Please design the sides of an open water tank for a dose scanner; there are four, so 400 a year. They stand on a floor plate 645 wide, 675 deep and 15 thick, and are cemented to it and to each other. Take the underside of that plate as zero. Inside, the moving gear needs 613 × 640 clear, and a carriage passes over the rim at 561.

The water stands 505 deep and pushes on a side with up to 810 N, for days at a time. Users must see a small detector through every side, and beams pass through too. The room's lasers are lined up on the middle of each side, 300 above zero. On the left and right, a carrying ledge is cemented to the outer face between 470 and 490.

The sides must be clear, stay stiff under steady water load and bond well, so I use cast acrylic, cut and engraved on the router.

A strip held only at the floor sees 211 N·mm per mm of width. At 15 mm thick that is 5.6 MPa, and the neighbouring sides lower it. It leaves 615 × 645 inside. Cast sheet of 15 can come up to 1.9 thicker, though, and 645 − 2 × 16.9 leaves only 611 of the 613 that the gear needs. So the sheet is gauged before it is cut, and none over 16 is used: 645 − 32 = 613.

The plate's depth less two thicknesses is 675 − 30 = 645, the same as its width. So two sides lie between the other two, and all four are one piece of 645 × 545. The top comes to 560, just under the carriage.

The outer face carries a cross in a 100 mm circle, 300 above the underside, with a short line near each upright edge to show when the tank is tilted. The lines are 1.2 wide and only 0.3 deep, so they take little from the section.

The part in CadQuery (millimetres):

```python
"""Wall, with y up and its outer face towards +z. Its origin lies on the inner face, behind the middle of the cross that the room's lasers are set to, 300 above the floor plate's underside."""

import cadquery as cq

tank_w = 645
tank_h = 560
wall = 15
mark_z, mark_d, mark_depth, edge_mark = 300, 100, 0.3, (276, 306)
mark_w = 1.2  # the finest cutter's width

part = cq.Workplane("XY", origin=(0, wall - mark_z, 0)).box(
    tank_w, tank_h - wall, wall, centered=(True, False, False)
)

# The cross's lines end within the ring's width
outer_face = cq.Workplane("XY", origin=(0, 0, wall))
ring = (
    outer_face.circle((mark_d + mark_w) / 2)
    .circle((mark_d - mark_w) / 2)
    .extrude(-mark_depth)
)
across = outer_face.rect(mark_d, mark_w).extrude(-mark_depth)
upright = outer_face.rect(mark_w, mark_d).extrude(-mark_depth)

edge_middle = sum(edge_mark) / 2
edge_marks = (
    outer_face.pushPoints([(-edge_middle, 0), (edge_middle, 0)])
    .slot2D(edge_mark[1] - edge_mark[0] + mark_w, mark_w)
    .extrude(-mark_depth)
)

result = part.cut(ring.union(across).union(upright)).cut(edge_marks)
```
